The welder takes hold of this part to lead a robot's wrist by hand, pushing with up to 50 N. It stands on a round cover, 76 mm across, whose top is z = 0. A 54 mm circuit board, 1.6 mm thick, rests at z = 10 on posts of that cover. Two 2.9 mm tapping screws come up through it at (0, ±19) and end at z = 20.5. On top sits a light ring, 85 mm across, whose underside is curved to a 150 mm radius about a line along y, lowest at z = 39; lamps on the board light it. Two oval rubber buttons, 34 x 22 mm, face ±x at z = 14 and work switches at the board's edge. Expect gloves, dust and 800 pieces a year.

The hand needs something to hook behind, so the cap narrows from 76 mm at the foot to a 68 mm waist and widens to 84 mm under the light ring. It is moulded in PC-ABS. The waist can't leave a plain two-part mould, so two slides form it, and the same slides form the button seats. The wall is 2 to 3.5 mm thick. With a plain flat block behind each button seat it would swell to about 5.5 mm above and below the seat's ends, and with a step round the edge of the web to almost 5 mm, and would sink there. So the mould's cores reach in round the oval of each seat from below and above, and the upper one goes down to the web right out to the wall. Only a spot above each end of a seat, where neither core can reach, keeps about 3.7 mm; look there for a faint sink mark on the first mouldings.

Each button sits in a flat oval recess, 34.4 x 22.4 mm at its floor, with a hole of about 7 mm for its plunger. The waist is too narrow for the whole oval: the floor is 32.3 mm long, the recess is open at both ends, and the button overhangs by 0.8 mm at each. Glue it down right to the ends of the floor, or a glove can lift it.

A 2 mm web at z = 23 stiffens the waist, and its 26 mm hole lets the lamps shine up to the ring. Two 6 mm bosses come down onto the board and clamp it against the cover's posts. The tapping screws enter their 2.3 mm bores by 8.9 mm; the last 2.3 mm is the point, which leaves 6.6 mm of full thread to grip. A 50 N push at the rim, up to 45 mm above the foot, loads a screw with less than 40 N.

The model, in CadQuery:

```python
"""Grip cap. The top of the cover, z = 0 in the brief, lies at z = 77 here."""

import cadquery as cq

BOTTLE_TOP = 77
BOTTLE_TOP_D = 76
CAP_WAIST, CAP_WAIST_D, CAP_RIM, CAP_RIM_D, CAP_SADDLE, CAP_WALL = 100, 68, 116, 84, 150, 2
BUTTON_Z, BUTTON_W, BUTTON_H, BUTTON_SEAT = 91, 34, 22, 30
SEAT_BACK = BUTTON_W / 2 + 2.5, BUTTON_H / 2 + 3.3  # half axes of the oval that the cores leave behind a button seat
CAP_BOARD_Z = 87
CAP_POSTS = ((0, 19), (0, -19))
BOARD = 1.6


def turned(outline):
    """A turned solid; a row of its outline is (diameter, z)."""
    points = [(d / 2, z) for d, z in outline]
    return cq.Workplane("XZ").polyline(points).close().revolve(360, (0, 0, 0), (0, 1, 0))


def over_saddle():
    """All that lies above the grip cap's saddle-shaped rim."""
    return cq.Workplane("XZ", origin=(0, 0, CAP_RIM + CAP_SADDLE)).circle(CAP_SADDLE).extrude(150, both=True)


def waisted():
    foot, rim = (BOTTLE_TOP_D / 2, BOTTLE_TOP + 1), (CAP_RIM_D / 2, CAP_RIM - 1)
    top = (CAP_RIM_D / 2 - 2, CAP_RIM + 12)
    return (
        cq.Workplane("XZ")
        .moveTo(*foot)
        .threePointArc((CAP_WAIST_D / 2, CAP_WAIST - 5), rim)
        .lineTo(*top)
        .lineTo(0, top[1])
        .lineTo(0, BOTTLE_TOP)
        .lineTo(foot[0], BOTTLE_TOP)
        .close()
        .revolve(360, (0, 0, 0), (0, 1, 0))
        .rotate((0, 0, 0), (0, 0, 1), 45)
    )


ON_BUTTONS = tuple(cq.Plane((side * BUTTON_SEAT, 0, BUTTON_Z), (0, side, 0), (side, 0, 0)) for side in (1, -1))


def grip_cap_outside():
    part = waisted()
    for at in ON_BUTTONS:
        seat = (
            cq.Workplane(at)
            .ellipse(BUTTON_W / 2 + 0.2, BUTTON_H / 2 + 0.2)
            .workplane(offset=10)
            .ellipse(BUTTON_W / 2 + 0.5, BUTTON_H / 2 + 0.5)
            .loft()
        )
        hole = cq.Solid.makeCone(3.3, 3.5, 6, at.toWorldCoords((0, 0, -3)), at.zDir)
        part = part.cut(seat).cut(cq.Workplane(obj=hole))
    return part


def seat_back(at, tilt):
    """Workplane behind a button seat, tilted by the draft."""
    return cq.Workplane(at).transformed(rotate=(tilt, 0, 0), offset=(0, 0, -CAP_WALL))


def grip_cap_rooms():
    """Under and over the web at the waist."""
    lower = turned([(0, BOTTLE_TOP), (BOTTLE_TOP_D - 2 * CAP_WALL - 1, BOTTLE_TOP), (CAP_WAIST_D - 2 * CAP_WALL, BUTTON_Z - 2),
                    (CAP_WAIST_D - 2 * CAP_WALL - 0.6, CAP_WAIST), (26, CAP_WAIST), (25.8, CAP_WAIST + CAP_WALL), (0, CAP_WAIST + CAP_WALL)])
    for at in ON_BUTTONS:
        oval = seat_back(at, -1).ellipse(*SEAT_BACK).extrude(12)
        above = seat_back(at, -1).center(0, 7).rect(60, 20).extrude(12)  # the lower core can't get in above a seat
        lower = lower.cut(oval.union(above))
    post = turned([(2.3, 0), (6, 0), (6.4, 13), (0, 13), (0, 10), (2.1, 10)])
    for x, y in CAP_POSTS:
        lower = lower.cut(post.translate((x, y, CAP_BOARD_Z + BOARD)))

    upper = turned([(0, CAP_WAIST + CAP_WALL), (CAP_WAIST_D - 3, CAP_WAIST + CAP_WALL), (CAP_WAIST_D - 2, CAP_WAIST + 5),
                    (CAP_RIM_D - 7, CAP_RIM - 1), (CAP_RIM_D - 6, CAP_RIM + 12), (0, CAP_RIM + 12)])
    for at in ON_BUTTONS:
        upper = upper.cut(seat_back(at, 1).ellipse(*SEAT_BACK).extrude(12))
    return lower, upper


result = grip_cap_outside().cut(over_saddle())
for room in grip_cap_rooms():
    result = result.cut(room)
```
